When the drone is folded for the van, each front arm has to park beside the frame without rattling. I need the bracket that holds it.

Take the middle of the side beam's outer face as datum; the face is 60 mm high. The arm is a 50 mm tube that runs roughly along the beam. Parked, its centre is 83 mm out and 70 mm up. It arrives moving inward and down, at 8° to the horizontal. A rubber horseshoe goes between bracket and tube: 58 mm across outside, 16 mm wide, open toward the incoming arm, with lips that narrow its mouth to 48.5 mm. The beam has two 5.5 mm holes on a vertical line, 2 mm below and 18 mm above the datum, and a key reaches them from inside the beam.

Allow 200 N in any direction across the tube, from bumps on the road. It sits outdoors and gets wet. Quantity: 2,000 a year, the same piece left and right.

At 2,000 a year a moulding in PA6-GF30 suits this open, ribbed shape. The plate is 20 mm thick overall and pocketed from both faces to a 3 mm web, with 3 mm ribs round the edges. It is symmetrical about its middle plane, so one piece fits both sides, and it has at least 0.6° of draft each way.

The slot is 58 mm wide for the rubber and rises outward at 8°, along the tube's path. Its jaws reach 27 mm past the tube's centre, so they pass the tube's widest point.

A 200 N load, outward and down, has a lever of 118 mm about the heel, 14 mm below the datum. The upper bolt then carries about 650 N, which is little for M5. The bolts pass through a 5 mm foot into a window, where small lugs keep the nuts from turning while the screws are driven from inside the beam.

The moulding alone doesn't meet one load. The jaws are parallel, so they hold nothing outward along the slot. There only the rubber's lips grip the tube, squeezed by 0.8 mm a side, and I'd count on some tens of newtons from them, not 200 N. A bump could throw the arm out. Each bracket therefore comes with a 20 mm polyester webbing strap with a stainless cam buckle, passed through the window, round the bracket's sloping back edge and round the tube. Both its runs from the tube lie within about 21° of the slot's line, so 200 N outward puts at most 200 / (2 × cos 21°) = 107 N in the strap; strap and buckle are to be rated for 250 N. The window has 11 mm clear beyond the screws' ends for it. The strap is bought, so the program draws only the bracket. Buckle it whenever the arm is parked for the road. Take the strap off before flight: it is some 300 mm long, and the rear propeller's tips pass about 240 mm from the window, so a loose end could be caught.

The part in CadQuery (millimetres):

```python
"""Upper fork."""

from math import cos, radians, tan
import cadquery as cq

ROTOR_OFFSET = 705  # each rotor, from both centre planes
ARM_HEIGHT = 585
ARM_ANGLE = 41  # from the cross axis
ARM_REACH = 606  # joint face to rotor axis
FRAME_HALF = 170
BEAM_H = 60
FOLD_ROLL = 12  # the pin leans, so that front arms fold upward and rear arms downward
FOLD_FRONT = 134
PIN_AT = (-54, 42)
FORK_Y, FORK_T, FORK_R, FORK_HALF, FORK_JAW, FORK_RISE = 124, 20, 29, 38, 27, 8
FORK_BOLTS, FORK_HEEL, FORK_FOOT, FORK_RIB = (-2, 18), -14, 5, 3
O = cq.Vector(0, 0, 0)
X = cq.Vector(1, 0, 0)
Z = cq.Vector(0, 0, 1)


def outline(points, z, grow=0):
    """A wire at height z through convex corners (u, v, corner radius), offset outward by grow."""
    corners = []
    for before, here, after in zip([points[-1], *points], points, [*points[1:], points[0]]):
        a, b = (cq.Vector(q[0] - p[0], q[1] - p[1], 0).normalized() for p, q in ((before, here), (here, after)))
        spot = cq.Vector(here[0], here[1], 0) + (a + b).cross(Z) * (grow / (1 + a.dot(b)))
        if not here[2]:
            corners.append([spot])
            continue
        turn = a.getAngle(b)
        radius = max(here[2] + grow, 0.6)
        lead = radius * tan(turn / 2)
        corners.append([spot - a * lead, spot + (b - a).normalized() * (radius / cos(turn / 2) - radius), spot + b * lead])
    path = cq.Workplane("XY", origin=(0, 0, z)).moveTo(corners[0][0].x, corners[0][0].y)
    for corner, following in zip(corners, [*corners[1:], corners[0]]):
        if len(corner) == 3:
            path = path.threePointArc(corner[1], corner[2])
        path = path.lineTo(following[0].x, following[0].y)
    return path.wire().val()


def oblong(u0, u1, v0, v1, radius=0):
    return [(u0, v0, radius), (u1, v0, radius), (u1, v1, radius), (u0, v1, radius)]


def drafted(points, z0, z1, draft, grow=0):
    """A prism that narrows from z0 to z1 by the draft angle."""
    ends = ((z0, grow), (z1, grow - abs(z1 - z0) * tan(radians(draft))))
    return cq.Workplane("XY").newObject([cq.Solid.makeLoft([outline(points, z, g) for z, g in ends], True)])


def parked():
    """Where the folded front right arm crosses its fork: out from the beam, and off the beam's middle."""
    folded = (
        cq.Location(cq.Vector(ROTOR_OFFSET, ROTOR_OFFSET, ARM_HEIGHT))
        * cq.Location(O, Z, ARM_ANGLE)
        * cq.Location(cq.Vector(-ARM_REACH, 0, 0))
        * cq.Location(O, X, 180 - FOLD_ROLL)
        * cq.Location(cq.Vector(PIN_AT[0], PIN_AT[1], 0))
        * cq.Location(O, Z, FOLD_FRONT)
        * cq.Location(cq.Vector(-PIN_AT[0], -PIN_AT[1], 0))
    )
    start = cq.Vector(*folded.toTuple()[0])
    way = cq.Vector(*(folded * cq.Location(X)).toTuple()[0]) - start
    at = start + way * ((-FORK_Y - start.y) / way.y)
    return at.x - FRAME_HALF + 0.6, abs(at.z - ARM_HEIGHT)


def in_slot(tool):
    return tool.rotate((0, 0, 0), (0, 0, 1), FORK_RISE).translate((cx, cy, 0))


# A parking fork in its own plane: x out from the beam, y toward the folded arm.
cx, cy = parked()
tip, low, high = cx + FORK_JAW, cy - FORK_HALF, cy + FORK_HALF
body = [(0, FORK_HEEL, 0), (12, FORK_HEEL, 4), (tip, low - 2, 3), (tip, high + 2, 3), (cx - 36, high + 2, 4), (0, BEAM_H / 2, 0)]
window = [(FORK_FOOT, -10, 1.5), (13, -10, 1.5), (23, -4, 1.5), (23, 25, 1.5), (12, 33, 1.5), (FORK_FOOT, 27, 1.5)]  # for the nuts and the strap
slot = oblong(-FORK_R, 80, -FORK_R, FORK_R, FORK_R - 0.5)
face, web = FORK_T / 2, FORK_RIB / 2

pockets = (
    drafted(body, face, web, 1, -FORK_RIB)
    .cut(drafted(window, face, web, -1, FORK_RIB))
    .cut(in_slot(drafted(slot, face, web, -1, FORK_RIB)))
)
for angle in (-45, 35):
    rib = drafted(oblong(-70, 70, -web, web), face, web, -1)
    pockets = pockets.cut(rib.rotate((0, 0, 0), (0, 0, 1), angle).translate((cx - FORK_R - 20, cy - FORK_R, 0)))

half = (
    drafted(body, 0, face, 0.6)
    .cut(drafted(window, 0, face, -0.6))
    .cut(in_slot(drafted(slot, 0, face, -0.6)))
)
for pocket in pockets.solids().vals():
    if pocket.Volume() > 30:
        half = half.cut(cq.Workplane("XY").newObject([pocket]))
for y, s in zip(FORK_BOLTS, (1, -1)):
    stop = drafted(oblong(-1, 5, -1, 1, 0.7), 0, face, 0.6)  # keeps each nut from turning
    half = half.union(stop.translate((FORK_FOOT, y + s * 5.1, 0)))

fork = half.mirror("XY", union=True)

bolts = (
    cq.Workplane("YZ")
    .pushPoints([(y, 0) for y in FORK_BOLTS])
    .circle(5.5 / 2)
    .extrude(FORK_FOOT + 3, both=True)
)

result = fork.cut(bolts)
```
